Design the guide for the moving electrode of a vacuum capacitor. It works on the air side. Zero is the recessed upper face of the copper top plate.

- Plate: 22 mm bore, 6.5 mm deep. Below it you have 42 mm across.
- Shaft: stainless, 17.97 mm, sliding 25 mm. At full lift the electrode's back rises to −70.7 mm.
- Electrode tips: at −116.5 mm when home. They may wander 0.04 mm sideways at most.
- Cap: sits on the plate and must be centred on the shaft's axis by its own 28 mm bore, 4.2 mm deep.
- Home stop: a 21 mm nut flange on the shaft must land at +4 mm. If the motor drives on, it presses with up to 620 N.

It must last 100,000 full strokes at 110 °C or somewhat more, oiled at assembly. It is joined to the plate in a vacuum furnace at 850 °C, and two cooler furnace runs follow. We need 1,500 a year.

How far the tips wander depends on play and on guide length, so I use nearly all the depth there is. The sleeve reaches 68 mm down, 2.7 mm short of the lifted electrode, and 4 mm up. With 0.03 mm play over 72 mm, tips hanging 48.5 mm below it shift 0.015 + 0.03 × 48.5 / 72 = 0.035 mm.

Only the ends need to guide. Two 16 mm lands do that, and the bore between them is opened to 18.6 mm as an oil pocket.

Phosphor bronze runs well against stainless steel. It has no zinc or lead to boil off in the vacuum furnace, and it stands 850 °C. The sleeve is turned, brazed in, and only then are lands and cap register ground in one holding, so the furnace can't spoil their alignment.

The 27.95 mm flange centres the cap, and its top is the home stop. The nut lands on a ring of about 75 mm², so 620 N gives 8 MPa.

The part in CadQuery (millimetres):

```python
"""Guide sleeve. Its flange centres the cap and is the lower stop. The shaft runs on two lands, with an oil pocket between them."""

import cadquery as cq

EDGE = 0.3  # edge break
SLIP = 0.05  # play of turned registers
GUIDE_D = 18
SLEEVE_D, SLEEVE_L, REGISTER_D, REGISTER_H = 22, 68, 28, 4
LAND_L, POCKET_D, POCKET_RAMP = 16, 18.6, 1
POCKET = [(GUIDE_D / 2, LAND_L - SLEEVE_L), (POCKET_D / 2, LAND_L + POCKET_RAMP - SLEEVE_L),
          (POCKET_D / 2, REGISTER_H - LAND_L - POCKET_RAMP), (GUIDE_D / 2, REGISTER_H - LAND_L)]

pocket = cq.Workplane("XZ").polyline(POCKET).close().revolve(360, (0, 0), (0, 1))

result = (
    cq.Workplane("XY")
    .circle((REGISTER_D - SLIP) / 2).extrude(REGISTER_H)
    .faces("<Z").workplane().circle((SLEEVE_D - SLIP) / 2).extrude(SLEEVE_L)
    .faces(">Z").workplane().hole(GUIDE_D)
    .faces("<Z or >Z").edges().chamfer(EDGE)
    .cut(pocket)
)
```
